A storage table needs a closed end, 550 mm high, that ties its two sides together over their full height. The sides are 175 mm apart. Heights are from the lower edge: each side has cam bolts at 43, 367 and 507, with heads 20 mm out from its face for 12 mm cams, and 6 mm dowels that stand out 20 mm at 75, 335 and 475, all 7.5 mm behind this panel's outer face. Two shelves end 0.5 mm short of its inner face, at 0 to 15 and 292 to 307. A 1 mm strip covers the top edge. The outer face is on view and stays plain. Leaning on the table's tray puts about 80 N on a bolt. Make 2,000 a year for dry rooms.

Ash-veneered plywood of 15 mm suits a panel that is seen outside and fastened from within. The bolts then run on its middle plane.

The core is 175 x 549 mm, and the strip brings the top to 550. The lower edge has no strip, as it faces the floor.

Six cam bores, 12 across and 11.5 deep, open on the inner face and leave 3.5 mm of board behind them. Each lies 20 mm from its side edge, on the bolt's head, with a 7 mm hole leading in. The middle pair sits 60 mm above the upper shelf, so a hand and a screwdriver reach it from the open top.

Six dowel holes, 6 x 22 mm, take the shear and leave 2 mm beyond the dowels. The face is routed, and the edge holes are bored horizontally.

The model, in CadQuery:

```python
"""Rear end."""

import cadquery as cq

WIDTH, HEIGHT, BOARD = 205, 550, 15
INNER = WIDTH - 2 * BOARD
FRONT_H = 258
BAND_T = 1
RAIL_H = 10
CAM_BORE, CAM_EDGE = 12, 20
CAM_INSET = 43
MIDDLE_CAM_RISE = 60  # the rear end's middle cams stand over the upper shelf, in sight and with room for a hand
CAM_DEPTH = 11.5
BOLT_HOLE = 7
DOWEL_D = 6
DOWEL_L = 30
DOWEL_IN_RAIL = RAIL_H - 1  # elsewhere in the table the same dowels go 9 into a 10 mm rail, and so stand out 21
DOWEL_STEP = 32  # from each cam toward the middle of its joint
EDGE_DEPTH = DOWEL_L - DOWEL_IN_RAIL + 1
BOTH = (-1, 1)


def with_dowels(cams, middle):
    """The places of the cams along a joint, and of the dowel beside each."""
    return {"Cam": cams, "Dowel": [s + DOWEL_STEP if s < middle else s - DOWEL_STEP for s in cams]}


seats = with_dowels(
    [CAM_INSET, HEIGHT - FRONT_H + BOARD + MIDDLE_CAM_RISE, HEIGHT - CAM_INSET],
    HEIGHT / 2,
)

# The panel lies on z = 0, bored face up, with its two joints along y.
panel = cq.Workplane("XY").box(INNER, HEIGHT - BAND_T, BOARD, centered=(True, False, False))

# cam bores
panel = (
    panel.copyWorkplane(cq.Workplane("XY", origin=(0, 0, BOARD)))
    .pushPoints([(hand * (INNER / 2 - CAM_EDGE), s) for hand in BOTH for s in seats["Cam"]])
    .circle(CAM_BORE / 2)
    .cutBlind(-CAM_DEPTH)
)

# edge holes for bolts and dowels
edge_holes = (
    cq.Workplane("YZ", origin=(-INNER / 2, 0, BOARD / 2))
    .pushPoints([(s, 0) for s in seats["Cam"]])
    .circle(BOLT_HOLE / 2)
    .extrude(CAM_EDGE)
    .pushPoints([(s, 0) for s in seats["Dowel"]])
    .circle(DOWEL_D / 2)
    .extrude(EDGE_DEPTH)
)

result = panel.cut(edge_holes).cut(edge_holes.mirror("YZ"))
```
